A conveyor's middle beam lies across two cross members and must be fixed to them at right angles. Design the piece that joins them; one sits on each side of the beam at each crossing.

Take the corner where the beam's side meets the top of the cross member as the datum. The beam's side has a T-slot 50 mm above it, running along the beam. The cross member is 40 mm wide, with a T-slot along the middle of its top. On one side of the beam it ends 70 mm from the corner. Both slots take M8 slot nuts, 22 mm long.

The beam rests directly on the cross member, so its weight is not yours. You hold it against about 0.5 kN along its length, from the gear that lifts the roller bed. Quantity: 240 a year.

Two faces at right angles, each with a slot for an M8 screw, call for a short piece of angle. It is sawn from 70 x 70 x 7 mm S235 and drilled, with no welding or bending.

It is 40 mm long, the full width of the cross member. Each leg has one 9 mm hole, 50 mm from the corner. On the upright leg the beam's slot fixes that distance. On the flat leg I repeat it, so both legs are alike and the cleat fits either way round.

The flat leg just reaches the place where the cross member ends. Its screw is 20 mm short of that end, so the 22 mm nut, which reaches 11 mm beyond the screw, stays wholly in the slot. The 0.5 kN along the beam is held by the clamping of the M8 screws. Round holes are enough, since the slots give the adjustment.

CAD program (CadQuery, mm):

```python
"""Beam cleat. Holds the middle beam on a cross member."""

import cadquery as cq

CLEAR = {3: 3.4, 4: 4.5, 5: 5.5, 6: 6.6, 8: 9, 10: 11, 12: 13.5, 16: 17.5}  # ISO 273, medium
ANGLE = 70
ANGLE_T = 7
PROFILE_W = 40
SIDE_H = 270
SIDE_SLOTS = 170
SIDE_TOP = 768
SIDE_Z, SIDE_BOTTOM = SIDE_TOP - SIDE_H / 2, SIDE_TOP - SIDE_H
LOW_SLOT = SIDE_Z - SIDE_SLOTS / 2


def angle_section(width, height, wall):
    return (
        cq.Workplane("YZ")
        .polyline([(0, 0), (width, 0), (width, wall), (wall, wall), (wall, height), (0, height)])
        .close()
    )


at = LOW_SLOT - SIDE_BOTTOM
cleat = (
    angle_section(ANGLE, ANGLE, ANGLE_T)
    .extrude(PROFILE_W / 2, both=True)
    .cut(cq.Workplane("XY").center(0, at).circle(CLEAR[8] / 2).extrude(ANGLE_T))
    .cut(cq.Workplane("XZ").center(0, at).circle(CLEAR[8] / 2).extrude(-ANGLE_T))
)

result = cleat
```
